- White front cover and face of a delivery robot; sheds rain, carries sensors. 30 a year.
- Datum: f forward from the rear rim, y right, z above ground.
- Rear rim: 538 mm wide, top z 551, on a gasket. A lower cover's lip, 532 wide, laps inside at z 203 to 213.
- Flat goggle pane, 412 wide, z 299 to 438, at f 128; two 108 mm eye lights at y ±104, z 373.
- Mouth trim: 112 wide, z 224 to 267.
- Stereo camera view: 92 × 20, z 501.
- Sonar collars: 26 mm, y ±211, z 247.
- Each cheek: 16 mm camera (f 37, z 501); 60 mm fan (f 39, z 404).
- Right cheek: 16 mm key switch (f 30, z 289). Left: 40 mm speaker (f 30, z 266).
- Top: 14 mm mast in a rubber sleeve (f 78, y 164); 37 mm wide lid striker (f 37, y 0); 6 mm microphone (f 97).
- Sun, −10 to 35 °C.

This is a large, thin, curved cover needed thirty times a year. Vacuum forming over one male tool suits it, in ASA, which keeps its white in sunlight. The draw stretches the sheet to about 1.8 times its area, so it must start 4.5 mm thick to leave a wall of 2.5 mm on average.

The tool decides the shape. The shell leaves it forward, so the flanks lean in by 3° and the raised goggles' sides by 8°. A band round the mouth is sunk 1 mm into the flanks. It ends in a step between 13 and 5 mm from the rear rim, where the shell widens toward the rim and comes free. The band's top edge sets its depth: it falls from z 311 at the rim to 276 in front, so the full flank lies straight ahead of the sunk band. Over the 25 mm between them the lean gives back 1.3 mm. A band 3 mm deep would lock by 1.7 mm on each side; at 1 mm the shell comes free, and passes the full flank 0.3 mm clear. The slope between them rises fastest next to the band and would lock from a depth of 1.1 mm, so the depth has only 0.1 mm to spare. The goggles' front edge is rounded by 5 mm, because sheet thins over sharp edges.

All openings are cut after forming:

- Eyes are 109 mm, 0.5 mm clear of the lights all round.
- Seven slots of 57 × 4 mm in each cheek give the fan about 1,570 mm² and keep fingers out.
- The mast's hole is 17.2 mm, which squeezes a sleeve round the tube.
- The striker's slot is 50 mm across, 6.5 mm clear at each side.

Camera and key holes are drilled square to the leaning flanks, so their nuts seat flat.

CAD program (CadQuery, mm):

```python
"""Nose shell. x runs to the rear and the rear rim lies at x = -238, so f = -238 - x; y and z are the brief's."""

import math
import cadquery as cq

BULKHEAD = -235
BODY_HALF = 269
NOSE_SEAL_FITTED = 3
NOSE_BACK = BULKHEAD - NOSE_SEAL_FITTED
NOSE_WALL = 2.5
NOSE_DRAFT = 3  # the flanks lean in to leave the forming tool
NOSE_BOTTOM, NOSE_TOP = 203, 551
BAND, BAND_END = 1, (5, 13)  # the band round the mouth is sunk so far into the flanks, and ends in a step short of the rim; over 1.1 deep it locks on the tool
NOSE_ROWS = [
    (194, 188, 118, BODY_HALF, 34, 2),  # trimmed off
    (208, 216, 118, BODY_HALF, 34, 2),  # bead
    (215, 226, 112, BODY_HALF, 34, 2, BAND),
    (276, 311, 116, BODY_HALF, 45, 2.3, BAND),  # crease under the goggles
    (285, 317, 121, BODY_HALF, 45, 2.7),
    (448, 448, 122, BODY_HALF, 45, 2.8),
    (474, 474, 117, BODY_HALF, 45, 2.3),  # brow
    (522, 528, 117, BODY_HALF, 45, 2.3),
    (528, 535, 114, 268, 45, 2.3),  # slope up to the lid
    (544, 547, 90, 263, 45, 2.3),
    (547, NOSE_TOP, 82, 257, 45, 2.3),
]
GOGGLE_FACE = -366
GOGGLE_CORNERS = [(0, 380, 12), (44, 305, 30), (204, 295, 68), (206, 438, 9)]  # y, z, radius
GOGGLE_RIM, GOGGLE_EDGE, GOGGLE_DRAFT = 3, 5, 8
EYE_Y, EYE_Z = 104, 373
EYE_WINDOW = 109
MOUTH_W = 112
MOUTH_TOP = 267
MOUTH_BOTTOM = 224
LIPS, LIPS_H, LIPS_SLOPE = 2, 2, 35  # a raised rim round the mouth: its flat, its height, and the slope of its sides
BROW_WINDOW, BROW_Z = (92, 20, 7), 501  # width, height, corner
VENTS, VENT, VENT_PITCH, VENT_AT = 7, (57, 4), 11, (-277, 404)
GRILLE, GRILLE_SLOT, GRILLE_PITCH, SPEAKER_AT = (18, 28, 33, 28, 18), 3, 7.5, (-268, 266)
CAMERA_HOLE = 16.5
CHEEK_CAMERA_AT = (-275, 501)
KEY_AT, KEY_HOLE = (-268, 289), 16.5
SONAR_Y = 211
SONAR_Z = 247
COLLAR_SPIGOT = 26
MIC_D, MIC_X = 6, -335
BOND = 0.1  # play round a part that is bonded into a hole
STRIKER_SLOT, STRIKER_SLOT_X = (30, 50), -268
MAST_X = -316
MAST_Y = 164
MAST_D = 14
MAST_SLEEVE_FITTED = 1.6
RIGHT = cq.Vector(0, 1, 0)


def nose_section(z_mid, z_rim, depth, half, flank, fullness, sunk=0):
    """Points of one section: from behind the left rim, along the flat flank and round the front to the right."""
    lean, points = math.tan(math.radians(NOSE_DRAFT)), []
    turns = [math.pi / 2 * k / 10 for k in range(10)]
    spots = [(flank + (depth - flank) * math.cos(t) ** (2 / fullness), math.sin(t) ** (2 / fullness), sunk) for t in turns]
    for reach, share, inset in [*spots, (flank, 1, sunk), (BAND_END[1], 1, sunk), (BAND_END[0], 1, 0), (-10, 1, 0)]:
        points.append(cq.Vector(NOSE_BACK - reach, (half - inset - lean * reach) * share, z_rim + (z_mid - z_rim) * reach / depth))
    return [cq.Vector(p.x, -p.y, p.z) for p in points[:0:-1]] + points


def inside_of(grid, wall):
    """The same sections one wall further in, mitred at each crease."""
    inner = []
    for i, row in enumerate(grid):
        cap = (row[0] - row[-1]).cross(row[len(row) // 2] - row[0]).normalized()
        cap = cap * (math.copysign(1, cap.z) * (1 if i else -1))
        points = []
        for k, p in enumerate(row):
            if k < 4:
                along = row[1] - row[0]
            elif k > len(row) - 5:
                along = row[-1] - row[-2]
            else:
                along = (row[k + 1] - p).normalized() + (p - row[k - 1]).normalized()
            below = (p - grid[i - 1][k]).cross(along).normalized() if i else cap
            above = (grid[i + 1][k] - p).cross(along).normalized() if i < len(grid) - 1 else cap
            points.append(p - (below + above) * (wall / (1 + below.dot(above))))
        inner.append(points)
    return inner


def nose_body(rows, wall=0):
    """The solid inside the outer skin or, with wall, the room inside the shell. Both run on behind the rim."""
    grid, wires = [nose_section(*row) for row in rows], []
    for p in inside_of(grid, wall) if wall else grid:
        step = (p[4] - p[3]).Length
        front = cq.Edge.makeSpline(
            p[3:-3],
            tangents=[(p[3] - p[2]).normalized() * step, (p[-3] - p[-4]).normalized() * step],
            parameters=list(range(len(p) - 6)),
            scale=False,
        )
        left = [cq.Edge.makeLine(p[k], p[k + 1]) for k in range(3)]
        right = [cq.Edge.makeLine(p[k], p[k + 1]) for k in range(-4, 0)]
        wires.append(cq.Wire.assembleEdges([*left, front, *right]))
    return cq.Solid.makeLoft(wires, True)


def flank(x, z, side, wall=0):
    """A point on the flat side of the nose, or so far inside it, and the way out there."""
    lean = math.radians(NOSE_DRAFT)
    y = BODY_HALF - (NOSE_BACK - x) * math.tan(lean) - wall / math.cos(lean)
    return cq.Vector(x, side * y, z), cq.Vector(-math.sin(lean), side * math.cos(lean), 0)


def goggle_outline(x, grow):
    """The goggle panel in y and z, grown all round."""
    corners = GOGGLE_CORNERS + [(-y, z, r) for y, z, r in GOGGLE_CORNERS[:0:-1]]
    outline = cq.Wire.makePolygon([cq.Vector(x, y, z) for y, z, _ in corners], close=True)
    outline = outline.offset2D(grow, "intersection")[0]
    for y, z, radius in corners:
        corner = min(outline.Vertices(), key=lambda v: (v.Center() - cq.Vector(x, y, z)).Length)
        outline = outline.fillet2D(radius + grow if y else max(radius - grow, 2), [corner])
    return outline


def goggle_boss(wall=0):
    """The raised goggles, with a rounded edge and drafted sides."""
    radius, height = GOGGLE_EDGE - wall, 45
    steps = [(GOGGLE_EDGE - radius * math.cos(a), GOGGLE_RIM + radius * math.sin(a)) for a in map(math.radians, (0, 27, 55, 90 - GOGGLE_DRAFT))]
    steps.append((steps[-1][0] + height, steps[-1][1] + height * math.tan(math.radians(GOGGLE_DRAFT))))
    return cq.Solid.makeLoft([goggle_outline(GOGGLE_FACE + back, grow) for back, grow in steps], True)


def mouth_outline(grow=0):
    """The mouth in y and z, grown all round."""
    corner = 8
    half, top, bottom, side = MOUTH_W / 2 + grow, MOUTH_TOP + grow, MOUTH_BOTTOM - grow, MOUTH_TOP - corner - 1
    lip, turn = MOUTH_W / 2 - corner, math.radians(-55)
    cheek_y, cheek_z = MOUTH_W / 2 - 16 + grow * math.cos(turn), MOUTH_BOTTOM + 11 + grow * math.sin(turn)
    return (
        cq.Workplane("XY")
        .moveTo(-lip, top)
        .threePointArc((0, top - 4), (lip, top))
        .radiusArc((half, side), corner + grow)
        .spline(
            [(cheek_y, cheek_z), (0, bottom), (-cheek_y, cheek_z), (-half, side)],
            tangents=[(0, -1), (0, 1)],
            includeCurrent=True,
        )
        .radiusArc((-lip, top), corner + grow)
        .close()
        .val()
    )


def lips_boss(wall=0):
    """The raised pad that carries the mouth. It leans with the band that it stands on."""
    foot, top = (cq.Vector(NOSE_BACK - depth, 0, z) for z, _, depth, *_ in NOSE_ROWS[2:4])
    slope, lean = math.radians(LIPS_SLOPE), (top - foot).normalized()
    inward = RIGHT.cross(lean)
    steps = [(back, LIPS + back / math.tan(slope) - wall / math.sin(slope)) for back in (wall - 0.5, wall + 2.5 * LIPS_H)]
    outlines = []
    for back, grow in steps:
        face = cq.Plane(foot - lean * foot.z + inward * (back - LIPS_H), RIGHT, inward)
        outlines.append(mouth_outline(grow).moved(cq.Location(face)))
    pad = cq.Workplane(obj=cq.Solid.makeLoft(outlines, True))
    return pad.intersect(cq.Workplane(obj=nose_body(NOSE_ROWS, wall - LIPS_H)))


def nose_skin(wall=0):
    return (
        cq.Workplane(obj=nose_body(NOSE_ROWS, wall))
        .union(cq.Workplane(obj=goggle_boss(wall)))
        .union(lips_boss(wall))
    )


GRILLE_SLOTS = [(length, SPEAKER_AT[1] + GRILLE_PITCH * (k - 2)) for k, length in enumerate(GRILLE)]


def face_openings():
    eyes = (
        cq.Workplane("YZ", origin=(-300, 0, 0))
        .pushPoints([(-EYE_Y, EYE_Z), (EYE_Y, EYE_Z)])
        .circle(EYE_WINDOW / 2)
        .extrude(-100)
    )
    sonars = (
        cq.Workplane("YZ", origin=(-300, 0, 0))
        .pushPoints([(-SONAR_Y, SONAR_Z), (SONAR_Y, SONAR_Z)])
        .circle(COLLAR_SPIGOT / 2 + BOND)
        .extrude(-100)
    )
    width, height, corner = BROW_WINDOW
    brow = (
        cq.Workplane("YZ", origin=(-300, 0, BROW_Z))
        .rect(width, height)
        .extrude(-100)
        .edges("|X")
        .fillet(corner)
    )
    return eyes.union(sonars).union(brow)


def cheek_ports():
    """Cameras and key switch, square to the flanks: the place on the skin, the way out, and the hole."""
    return [(*flank(*CHEEK_CAMERA_AT, side), CAMERA_HOLE) for side in (-1, 1)] + [(*flank(*KEY_AT, 1, BAND), KEY_HOLE)]


def microphone_port():
    """On the slope up to the lid, and square to it."""
    foot, top = (cq.Vector(NOSE_BACK - depth, 0, z) for z, _, depth, *_ in NOSE_ROWS[-3:-1])
    return foot + (top - foot) * ((MIC_X - foot.x) / (top.x - foot.x)), (top - foot).cross(RIGHT).normalized(), MIC_D + 2 * BOND


def cheek_slots(side):
    slots = (
        cq.Workplane("XZ", origin=(VENT_AT[0], side * 230, VENT_AT[1]))
        .rarray(1, VENT_PITCH, 1, VENTS)
        .slot2D(*VENT)
        .extrude(-side * 50)
    )
    for length, z in GRILLE_SLOTS if side < 0 else ():
        slots = slots.union(
            cq.Workplane("XZ", origin=(SPEAKER_AT[0], side * 230, z))
            .slot2D(length, GRILLE_SLOT)
            .extrude(-side * 50)
        )
    return slots


def top_openings():
    mast = cq.Workplane("XY", origin=(MAST_X, MAST_Y, 525)).circle(MAST_D / 2 + MAST_SLEEVE_FITTED).extrude(40)
    striker = (
        cq.Workplane("XY", origin=(STRIKER_SLOT_X, 0, 525))
        .rect(*STRIKER_SLOT)
        .extrude(40)
        .edges("|Z")
        .fillet(6)
    )
    return mast.union(striker)


room = cq.Workplane("XY").box(200, 600, 400, centered=(False, True, False)).translate((NOSE_BACK - 200, 0, NOSE_BOTTOM))
shell = nose_skin().intersect(room).cut(nose_skin(NOSE_WALL))
shell = shell.cut(face_openings())
for side in (-1, 1):
    shell = shell.cut(cheek_slots(side))
for point, way, d in [*cheek_ports(), microphone_port()]:
    shell = shell.cut(cq.Workplane(cq.Plane(point + way, normal=way)).circle(d / 2).extrude(-11))
shell = shell.cut(top_openings())

result = shell
```
